Four of these hold a 75 kg reactor together: one on the front and one on the back of its lower yoke, and the same on its upper yoke. Each yoke is a stack of thin sheets, 280 mm long and 60 mm high.

Measure from the middle of the yoke's face. M10 bolts squeeze the stack from front to back and must pass outside its ends. Everything else stands on a vertical line 20 mm out from the face:

- M8 tie rods between lower and upper clamps, at ±55 mm
- M8 lifting eyes on top of the upper clamps, also at ±55 mm
- M8 foot bolts at ±110 mm; the lower clamps stand on the shelf, level with the yoke's underside
- M6 screws from above at ±86 mm, for what lies on the upper clamps

The coils stand 18 mm out from the face and are held by blocks between them and the clamps. Make 800 a year, all alike.

The clamp has to press on a vertical face and offer horizontal faces above and below it. A steel channel does both. Its web lies on the yoke, and its flanges take rods, feet and screws. At 60 mm high it matches the yoke, so the lower clamps stand level with it on the shelf.

The flanges are 35 mm deep. They reach past the coils' 18 mm overhang, so the blocks have a full seat, and they leave 15 mm beyond the rod line. Web and flanges are 4 mm thick, which gives an M6 thread four turns.

The channel is 344 mm long, 32 mm past the yoke at each end. The M10 holes at ±156 mm then clear the stack by 10.5 mm.

I saw it from S235 channel, drill and tap it in a jig, and zinc-plate it. Every clamp gets all the holes, also those that only some places use, so one part serves all four.

CAD program (FreeCAD, mm):

```python
"""Reactor clamp."""

import FreeCAD as App
import Part
from FreeCAD import Vector

CLEAR = {3: 3.4, 4: 4.5, 5: 5.5, 6: 6.6, 8: 9, 10: 11, 12: 13.5, 16: 17.5}


def pair(apart):
    return [-apart / 2, apart / 2]


def row(count, pitch):
    return [(k - (count - 1) / 2) * pitch for k in range(count)]


# 28 turns, 1.7 mH, 64 A
limbs, limb, stack, window_w = 3, 60, 120, 50
flange, wall = 35, 4
bolt, rod, bolt_y = 10, 8, 80
CLAMP_END = 32
BRACE_INSET = 24

limb_xs = row(limbs, limb + window_w)
window_xs = row(limbs - 1, limb + window_w)
foot_xs = [limb_xs[0], limb_xs[-1]]
core_width = limbs * (limb + window_w) - window_w
line = stack / 2 - bolt_y


def clamp_channel():
    """A channel with its back on y = 0, against the yoke."""
    length = core_width + 2 * CLAMP_END
    channel = Part.makeBox(length, flange, limb, Vector(-length / 2, -flange, -limb / 2))
    inside = Part.makeBox(length, flange - wall, limb - 2 * wall,
                          Vector(-length / 2, -flange, -limb / 2 + wall))
    holes = [Part.makeCylinder(CLEAR[bolt] / 2, wall, Vector(x, 0, 0), Vector(0, -1, 0))
             for x in pair(length - CLAMP_END)]
    holes += [Part.makeCylinder(CLEAR[rod] / 2, limb, Vector(x, line, -limb / 2))
              for x in window_xs + foot_xs]  # tie rods, with lifting eyes above them; feet
    return channel.cut(inside).cut(holes)


def top_threads():
    """M6 in the upper flange, for what lies on the upper clamps."""
    return pair(2 * (limb_xs[-1] - BRACE_INSET))


clamp = clamp_channel()
clamp = clamp.cut([Part.makeCylinder(6 / 2, limb, Vector(x, line, 0)) for x in top_threads()])

result = clamp
Part.show(result)
```
